The tube of a slim clamp cylinder guides a flat oval piston, 40 mm wide and 81 mm high with round ends. Its two covers stand 110.2 mm apart; each enters the bore by 6 mm and seals there with an O-ring. Four M6 tie rods pull the covers together, at ±19 mm across and ±42.5 mm along the oval from its middle, and must pass outside the tube. Pressure reaches 8 bar. The piston's rubber lips stand 0.4 mm beyond the bore when free, and have to slide in from either end without damage. They then rub along the bore for the life of the clamp. 2,000 tubes are wanted each year.

A constant oval section is an extrusion: 6063-T6, drawn for size, sawn and faced to 110.2 mm. Hard anodising gives the seals a surface that resists wear.

The wall is 5 mm. Pressure tries to make an oval round, so its flats bend: at 8 bar the moment at their middle is about 276 N mm per mm of length. That gives 6 × 276 / 5² = 66 MPa, plus 3 MPa of tension, which is comfortable for this alloy. I estimate that the flats bulge 0.2 mm, which the lips must follow; that is to be tested. A wall of just over 6 mm would touch the tie rods; this one clears them by 1 mm.

Each end opens with a 20 degree lead-in, 2.5 mm long. It widens the mouth by 0.9 mm on every side, more than the lips' 0.4 mm, so they meet a slope and not an edge.

CAD program (CadQuery, mm):

```python
"""Cylinder tube."""

import math
import cadquery as cq

STROKE = 81.2
BORE_R, BORE_FLAT, TUBE_WALL, TUBE_LEAD, TUBE_LEAD_ANGLE = 20, 41, 5, 2.5, 20
SPIGOT_L = 6
PISTON_T = 16
PISTON_GAP = 1
TUBE_L = 2 * SPIGOT_L + PISTON_GAP + PISTON_T + STROKE


def oval(radius):
    """The flat oval of the cylinder, with this radius at its ends."""
    return cq.Workplane("XY").slot2D(BORE_FLAT + 2 * radius, 2 * radius, 90)


lead = oval(BORE_R + TUBE_LEAD * math.tan(math.radians(TUBE_LEAD_ANGLE))).extrude(
    2 * TUBE_LEAD, taper=TUBE_LEAD_ANGLE
)

result = (
    oval(BORE_R + TUBE_WALL)
    .extrude(TUBE_L)
    .cut(oval(BORE_R).extrude(TUBE_L))
    .cut(lead)
    .cut(lead.mirror("XY", (0, 0, TUBE_L / 2)))
)
```
